Each arm of our drone ends in a lamp, and this is its window. Five per aircraft are clear, 300 a year; a sixth is the same in green.

The arm's end face is the datum. It has an M36 × 1.5 thread from 1.15 to 8 mm deep. At its mouth lies a recess 41.5 mm across and 1.15 mm deep for an O-ring, 38 mm inside with a 1.5 mm cord. The lamp's circuit board, 33 mm across, lies on a soft gasket in a bore 36.6 mm across. Its front must be pressed back to 8.8 mm below the end face, by its edge only: the middle 28 mm carries parts.

The light should be seen from ahead and from the sides. Rain strikes the window in flight, and it has to come off by hand to change the lamp.

Acrylic passes light, and the green version needs only other bar stock. A few hundred a year suit turning from bar, and the whole shape is round.

The window screws in and does three jobs at once. Its flange, 46 mm across, covers the recess and squeezes the O-ring from 1.5 to 1.15 mm, or 23%. The threaded skirt reaches 8.8 mm behind the flange, so its rim presses the board on to the gasket just as the flange seats. A 28 mm hollow would keep the skirt off the lamp's parts only while the board lay dead centre. The bore doesn't centre it: in 36.6 mm the board can lie 1.8 mm off, and the rim would then press on parts by as much. A wider hollow alone is no cure: at 31.6 mm it would clear the parts, but the rim could miss the board's edge on one side by 1.1 mm. So the lamp's designer is asked for a soft silicone ring, 33 mm inside, 36.6 mm outside and 3 mm high, which stands in the bore round gasket and board and centres them. Pressed down, these two are 3.2 mm high, so the rim stays 0.2 mm off the ring. The hollow is 30 mm across: the rim clears the parts by 1 mm and laps the board's edge by 1.5 mm, and the skirt keeps a wall of 1.9 mm at its thinnest. The window needs that ring: without it the rim can still reach 0.8 mm over the parts.

The thread is 5.8 mm long, of which 5 mm engages, a little over three turns. Behind the flange a groove 3 mm long and 33.8 mm across gives the threading tool room to run out and lets the flange seat.

Outside, the 4 mm flange rises into a dome 8 mm high, which stands clear of the arm's end and shows the light sideways.

The model, in CadQuery:

```python
"""Lens. z runs outward from the skirt's rim; the arm's end face, the datum, lies at z = lens_flange (8.8). POD_TO and LAMP_X count along the arm from the motor's axis."""

import math

import cadquery as cq

POD_TO = 52
LENS_D = 46
LENS_THREAD = 36
LENS_BORE = 30  # clears the lamp's parts, 28 across, while a silicone ring in the arm's bore centres the board
LAMP_X = 40
BOARD_T = 1.6
LAMP_GASKET, LAMP_SQUEEZE = (14, 32, 2), 0.4  # shuts the cable bore behind the lamp
LAMP_BACK = LAMP_X + LAMP_GASKET[2] - LAMP_SQUEEZE
lens_flange = POD_TO - LAMP_BACK - BOARD_T
LENS = [
    (LENS_BORE / 2, 0),
    (LENS_THREAD / 2 - 1, 0),
    (LENS_THREAD / 2, 1),
    (LENS_THREAD / 2, lens_flange - 3),
    (LENS_THREAD / 2 - 1.1, lens_flange - 3),
    (LENS_THREAD / 2 - 1.1, lens_flange),
    (LENS_D / 2, lens_flange),
    (LENS_D / 2, lens_flange + 4),
]
LENS_CROWN, LENS_HOLLOW = lens_flange + 12, lens_flange + 3

# The dome is a sphere centred on the axis, from the flange's edge to the crown
rise = LENS_CROWN - LENS[-1][1]
dome_r = ((LENS_D / 2) ** 2 + rise**2) / (2 * rise)
half_angle = math.asin(LENS_D / 2 / dome_r) / 2
dome_mid = (dome_r * math.sin(half_angle), LENS_CROWN - dome_r * (1 - math.cos(half_angle)))

lens = (
    cq.Workplane("XZ")
    .polyline([(0, LENS_HOLLOW), (LENS_BORE / 2, LENS_HOLLOW), *LENS])
    .threePointArc(dome_mid, (0, LENS_CROWN))
    .close()
    .revolve(360, (0, 0, 0), (0, 1, 0))
)

result = lens
```
